This folding arm carries one geared rotor of a toy quadcopter; 300,000 a year. From the rotor axis at the pod's top: an 8 × 16 mm motor lies 5.6 mm down, from 9.1 mm inboard; two 4 × 2 mm bushes start 5.8 mm down and level; a 15.5 mm gear turns below them; and the hinge's middle is 74.5 mm inboard, 7.0 mm tailward and 3.7 mm down, its axis leaning 3.2° outward and 4.7° noseward, with a 4.6 mm cone, narrowing 10.5° a side, entering the 8.6 mm high knuckle from above. A cover with a leg closes the underside, with screw holes 31 mm inboard, 67.5 mm inboard and 1.4 mm tailward, and 10.6 mm noseward of the rotor; a trim cap's two 2 mm hooks catch 4.4 mm down; a propeller guard plugs into a 4.8 mm wide socket in the pod's outer end, from 5.8 mm down to the cover's sill 10.6 mm down; two 1 mm motor leads leave at the hinge; and a landing puts 20 N on the foot, 77 mm from the hinge.

A landing bends the arm with 20 N × 77 mm = 1.5 N·m at the hinge, while motor, gear and leads all need room inside. A moulded ABS trough, open below, gives both: the parts go in from one side, and the cover closes it.

The beam is 10.8 mm wide at its underside with 1.05 mm walls, which leaves about 0.2 mm on each side of the motor. Two saddles locate the motor from above, and a rib stops its front face.

Both bushes sit in one 6 mm tube, in seats of 3.95 mm for a press fit. The mould forms both seats on one line, so the bushes line up.

At the hinge the roof is thickened to 2.2 mm, to give the cone a longer seat, and the wall is notched where the leads leave. A rib backs the wall that meets the hull when the arm is open. Six slots over the motor let heat out.

The model, in CadQuery:

```python
"""Front right arm."""

import math
import cadquery as cq

SIDES = (1, -1)                       # left, right
FAR = 150                             # reach of cutting tools
WALL = 1.0
DRAFT = 1.0
SEAM = 0.2
PLAY = 0.1
SCREW_L = 5
SHORT_SCREW_L = 4
PILOT_D = 1.1
BOSS_D = 3.2
SEAT = 1.2
HEAD_SINK = 1.4
STUD_D = 4.6
STUD_CONE = 10.5
KNUCKLE_ROOF = 2.2
DISC_T = 1.9

# A left arm. Its own origin is the middle of the pod's top, with x outward and z along the rotor.
BEAM = 5.4                            # half width at the underside
POD = (84.6, -68.2, 42.2)             # place of that origin
HEADING = -25                         # from abeam, rearward
DROOP = 5                             # outward lean of the rotor axis
HINGE = (20, -30.3, 45)               # middle of the knuckle
LEAN = (9.5, -55)                     # the hinge's lean, and the heading that it leans to
NECK = 8.6                            # height of the knuckle
PLAN = ((-3, -BEAM), (-3, BEAM), (-77.5, BEAM), (-67.5, -BEAM))  # beam and neck
BACK = ((0, -1.2), (-47, 3.5), (-70, 4.2))                       # x, z along the top
RIM = ((-9.5, -12.6), (-56, -10))     # x, z along the underside
ROOT = (-56.3, -25)                   # where the top steps down to the neck: x, slant in plan
SCREWS = ((-31, 0), (-67.5, 1.4))     # x, y of the cover's screws behind the motor and beside the knuckle
NOTCH = (90, 240)                     # angles between which the leads leave the knuckle
ARM_WALL = 1.05
FLOOR = WALL                          # of its cover
KNUCKLE_R, POD_R, POD_H, ARM_BEVEL = 5, 9.1, 12.6, 0.45
ARM_VENT_X, ARM_VENT_Y, ARM_VENT = (-13, -19, -25), 2.3, (3, 2.2)
STOP_RIB = (-61.2, -60.2, -6, -3.1)   # backs a front arm's wall where that meets its stop
LUG_Y = -10.6
LUG_SPLIT = -5.2
SOCKET_W = 4.8
SOCKET_Z = (-10.6, -5.8)
SWELL_X, SWELL_R, SWELL_TOP = 2.7, 8, -4.6            # the pod swells round the propeller guard's socket
MOTOR_D = 8
MOTOR_L = 16
MOTOR_X = -9.1
MOTOR_Z = -5.6
SADDLES = (-10.7, -22)
BUSH_D = 4
BUSH_L = 2
BUSH_Z = (-5.8, 0)
BEARING_TUBE_D = 6
GRIP = 0.05
HOOK_Y = 5.7
HOOK_W = 2
HOOK_CATCH = -4.4


def tan(degrees):
    return math.tan(math.radians(degrees))


def polar(r, degrees, centre=(0, 0)):
    return (centre[0] + r * math.cos(math.radians(degrees)), centre[1] + r * math.sin(math.radians(degrees)))


def rect(x0, x1, y0, y1):
    (x0, x1), (y0, y1) = sorted((x0, x1)), sorted((y0, y1))
    return [(x0, y0), (x1, y0), (x1, y1), (x0, y1)]


def inset(points, by):
    """An anticlockwise outline with each side moved inward."""
    out = []
    for a, b, c in zip([points[-1], *points], points, [*points[1:], points[0]]):
        u = cq.Vector(b[0] - a[0], b[1] - a[1], 0).normalized()
        v = cq.Vector(c[0] - b[0], c[1] - b[1], 0).normalized()
        k = by / (1 + u.dot(v))
        out.append((b[0] - (u.y + v.y) * k, b[1] + (u.x + v.x) * k))
    return out


def tapered(points, z0, z1, angle=DRAFT):
    """An outline at z0 that narrows by its draft toward z1."""
    return (
        cq.Workplane("XY", origin=(0, 0, z0))
        .polyline(points).close()
        .workplane(offset=z1 - z0)
        .polyline(inset(points, abs(z1 - z0) * tan(angle))).close()
        .loft(ruled=True)
    )


def rib(points, root, tip, angle=DRAFT / 2 + 0.1):
    """A rib, or the steel of a pocket, whose outline is given at its tip."""
    return tapered(points, tip, root, -angle)


def post(x, y, root, tip, d, angle=0.8 * DRAFT, at=cq.Plane.named("XY")):
    """A boss, or the pin of a hole, whose diameter is given at its tip."""
    way = at.zDir * math.copysign(1, root - tip)
    length = abs(root - tip)
    base = at.toWorldCoords((x, y, tip))
    return cq.Workplane(obj=cq.Solid.makeCone(d / 2, d / 2 + length * tan(angle), length, base, way))


def pilot(x, y, mouth, end):
    """The cored hole in a boss, in which a screw forms its thread."""
    return post(x, y, mouth, end, PILOT_D + 0.05 - 2 * abs(end - mouth) * tan(0.7 * DRAFT), 0.7 * DRAFT)


def block(x0, x1, y0, y1, z0, z1):
    return cq.Workplane("XY", origin=(x0, y0, z0)).box(x1 - x0, y1 - y0, z1 - z0, centered=False)


def across(points, plane, half=FAR):
    """A side view drawn on plane, run through to both sides."""
    return cq.Workplane(plane).workplane(offset=-half).polyline(points).close().extrude(2 * half)


def below(plane, height=0):
    return cq.Workplane(plane).workplane(offset=height).rect(2 * FAR, 2 * FAR).extrude(-FAR)


def above(plane, height=0):
    return cq.Workplane(plane).workplane(offset=height).rect(2 * FAR, 2 * FAR).extrude(FAR)


def arm_place():
    return (
        cq.Location(POD)
        * cq.Location((0, 0, 0), (0, 0, 1), HEADING)
        * cq.Location((0, 0, 0), (0, 1, 0), DROOP)
    )


def hinge_plane():
    """Through the middle of the knuckle, with z along the hinge and y toward the tail."""
    x, y = polar(tan(LEAN[0]), LEAN[1])
    return cq.Plane(cq.Vector(*HINGE), cq.Vector(1, 0, -x), cq.Vector(x, y, 1))


def knuckle_plane():
    """The hinge's plane in the arm's own coordinates."""
    return cq.Plane(arm_place().inverse * cq.Location(hinge_plane()))


KNUCKLE = knuckle_plane()
KNUCKLE_X, KNUCKLE_Y, KNUCKLE_Z = KNUCKLE.origin.toTuple()


def under_rim(lift=0):
    """All below an arm's underside, or below a face that lies higher by lift."""
    (x0, z0), (x1, z1) = RIM
    neck = above(KNUCKLE, lift - NECK / 2).intersect(block(-FAR, x1 + 2, -FAR, FAR, -FAR, FAR))
    side = [(-FAR, -FAR), (FAR, -FAR), (FAR, z0), (x0, z0), (x1, z1), (x1 - 12, z1 + 12), (-FAR, z1 + 12)]
    return across(inset(side, -lift), "XZ", 60).cut(neck)


def pod(wall, top):
    return post(0, 0, -POD_H - 3, top, 2 * (POD_R - wall - (POD_H + top) * tan(DRAFT)), DRAFT)


def arm_plan(wall=0):
    """The drafted sides of beam and knuckle."""
    low, high = -POD_H - 3, 8
    knuckle_d = 2 * (KNUCKLE_R - wall - (high - KNUCKLE_Z) * tan(DRAFT))
    return (
        tapered(inset(list(PLAN), wall - 3 * tan(DRAFT)), low, high)
        .union(post(KNUCKLE_X, KNUCKLE_Y, low, high, knuckle_d, DRAFT))
    )


def arm_bevel():
    """What is taken off an upper edge of the beam."""
    sections = []
    for x, z in BACK:
        y = BEAM - (z + POD_H) * tan(DRAFT)
        corners = [(x, y - ARM_BEVEL - 0.5, z + 0.5), (x, y + 0.5, z - ARM_BEVEL - 0.5), (x, y + 0.5, z + 0.5)]
        sections.append(cq.Wire.makePolygon([cq.Vector(*p) for p in corners], close=True))
    return cq.Workplane(obj=cq.Solid.makeLoft(sections, True))


def arm_skin(wall=0):
    step = cq.Plane(cq.Vector(ROOT[0], 0, 0), cq.Vector(*polar(1, ROOT[1]), 0), cq.Vector(*polar(1, ROOT[1] - 90), 0))
    top = BACK[-1][1] - 0.6
    neck = below(KNUCKLE, NECK / 2 - wall).intersect(block(-FAR, ROOT[0] + 6, -30, 30, -30, 30))
    skin = (
        across(inset([(-90, -30), (0, -30), *BACK], wall), "XZ", 25)
        .intersect(across(inset([(-25, -40), (FAR, -40), (FAR, 20), (20 - top, 20), (-25, top - 25)], wall), step, 40))
        .union(neck)
        .intersect(arm_plan(wall))
    )
    if not wall:
        bevel = arm_bevel()
        skin = skin.cut(bevel).cut(bevel.mirror("XZ"))
    return skin.union(pod(wall, -wall))


def stud_hole():
    face = NECK / 2
    return post(0, 0, face + 0.5, face - 2.5, STUD_D + PLAY - 5 * tan(STUD_CONE), STUD_CONE, KNUCKLE)


def rim_z(x):
    (x0, z0), (x1, z1) = RIM
    return z0 + (z1 - z0) * (x - x0) / (x1 - x0)


def cover_seats():
    """The faces that the heads of the cover's screws bear on: behind the motor, and beside the knuckle."""
    beam, neck = SCREWS
    o, n = KNUCKLE.toWorldCoords((0, 0, -NECK / 2)), KNUCKLE.zDir
    under_neck = o.z - (n.x * (neck[0] - o.x) + n.y * (neck[1] - o.y)) / n.z
    return [(*beam, rim_z(beam[0]) + HEAD_SINK), (*neck, under_neck + HEAD_SINK)]


def knuckle_disc(grow=0):
    """The cover's disc under the knuckle, on which the knuckle's wall stands; grown, its room in the arm."""
    return (
        post(KNUCKLE_X, KNUCKLE_Y, -15, 0, 2 * (KNUCKLE_R - 0.08 + grow), DRAFT)
        .intersect(below(KNUCKLE, DISC_T - NECK / 2))
    )


def lead_notch():
    centre = (KNUCKLE_X, KNUCKLE_Y)
    first, last = NOTCH
    middle = (first + last) / 2
    return rib([polar(1, middle, centre), *(polar(8, angle, centre) for angle in (first, middle, last))], -16, KNUCKLE_Z + 1.2)


def knuckle_roof():
    """Thickens the knuckle's upper wall into a seat for the post."""
    return (
        post(KNUCKLE_X, KNUCKLE_Y, 6, KNUCKLE_Z, 2 * KNUCKLE_R - WALL - 0.4)
        .intersect(above(KNUCKLE, NECK / 2 - KNUCKLE_ROOF))
        .cut(lead_notch())
        .cut(stud_hole())
    )


def arm_notches():
    """Open toward the cover: for its lug, for its sill and the guard socket, for the leads and for its disc."""
    return [
        rib(rect(-1.85, 1.85, -30, 1.6 - POD_R), -16, LUG_SPLIT),
        rib(rect(POD_R - 0.15, 14, -SOCKET_W / 2, SOCKET_W / 2), -16, SOCKET_Z[1]),
        rib(rect(7, 13, -SOCKET_W / 2 + 0.02, SOCKET_W / 2 - 0.02), -16, SOCKET_Z[0] + PLAY),
        lead_notch(),
        knuckle_disc(SEAM),
    ]


def arm_fittings():
    beam, neck = cover_seats()
    fittings = rib(rect(MOTOR_X + 0.05, MOTOR_X + 0.05 + WALL, -6, 6), 6, MOTOR_Z + 2.4)
    for x in SADDLES:
        fittings = fittings.union(rib(rect(x - WALL / 2, x + WALL / 2, -6, 6), 6, MOTOR_Z + 0.5))
    motor = cq.Workplane("YZ", origin=(MOTOR_X, 0, MOTOR_Z)).circle(MOTOR_D / 2).extrude(-MOTOR_L)
    fittings = fittings.cut(motor).union(knuckle_roof())
    for x, y, z in (beam, neck):
        fittings = fittings.union(post(x, y, 6, z + SEAT, BOSS_D))
    fittings = fittings.union(rib(rect(neck[0], neck[0] + 5, neck[1] - WALL / 2, neck[1] + WALL / 2), 6, neck[2] + SEAT + 0.3))
    for s in SIDES:
        fittings = fittings.union(rib(rect(-HOOK_W / 2, HOOK_W / 2, s * (HOOK_Y - 1.2), s * (HOOK_Y - PLAY)), 0, HOOK_CATCH))
    stop_rib = rib(rect(*STOP_RIB), 6, -POD_H).cut(under_rim(FLOOR + SEAM))
    return fittings.union(stop_rib).intersect(arm_skin(WALL / 2))


def arm_body():
    beam, neck = cover_seats()
    body = (
        arm_skin()
        .union(post(0, LUG_Y, LUG_SPLIT, -0.4, BOSS_D - 0.2))
        .union(rib(rect(-1.2, 1.2, LUG_Y, 0.6 - POD_R), LUG_SPLIT, -0.45))
        .union(post(SWELL_X, 0, -POD_H - 1, SWELL_TOP - 0.6, 2 * SWELL_R - 0.2, DRAFT))
        .union(post(SWELL_X, 0, SWELL_TOP - 0.6, SWELL_TOP, 2 * SWELL_R - 1.4, 45))
        .cut(arm_skin(ARM_WALL))
        .cut(under_rim())
    )
    for notch in arm_notches():
        body = body.cut(notch)
    body = body.cut(stud_hole()).union(arm_fittings())

    # Bearing tube, with a seat for a bush in each end
    body = (
        body
        .union(post(0, 0, -WALL / 2, BUSH_Z[0] + 0.2, BEARING_TUBE_D))
        .union(post(0, 0, -WALL / 2, BUSH_Z[1] + BUSH_L - 0.2, BEARING_TUBE_D))
    )
    for z in BUSH_Z:
        body = body.cut(cq.Workplane("XY", origin=(0, 0, z)).circle((BUSH_D - GRIP) / 2).extrude(BUSH_L))
    body = (
        body
        .cut(post(0, 0, -6, 2, 2.6, DRAFT))
        .cut(post(0, 0, BUSH_Z[0], BUSH_Z[0] + 0.5, BUSH_D - GRIP, 30))
        .cut(post(0, 0, BUSH_L, BUSH_L - 0.5, BUSH_D - GRIP, 30))
    )

    for (x, y, z), depth in ((beam, SCREW_L + 2), (neck, SHORT_SCREW_L + 0.55)):
        body = body.cut(pilot(x, y, z + SEAT - 0.1, z + depth))
    body = body.cut(pilot(0, LUG_Y, LUG_SPLIT - 0.1, -1.3))

    vents = (
        cq.Workplane("XY", origin=(0, 0, -1.6))
        .pushPoints([(x, s * ARM_VENT_Y) for x in ARM_VENT_X for s in SIDES])
        .slot2D(*ARM_VENT)
        .extrude(5)
    )
    hook_slots = (
        cq.Workplane("XY", origin=(0, 0, -1.6))
        .pushPoints([(0, s * (HOOK_Y + 0.85)) for s in SIDES])
        .rect(HOOK_W + 0.4, 1.8)
        .extrude(5)
    )
    return body.cut(vents).cut(hook_slots)


left = arm_body()

result = left.mirror("XZ")
```
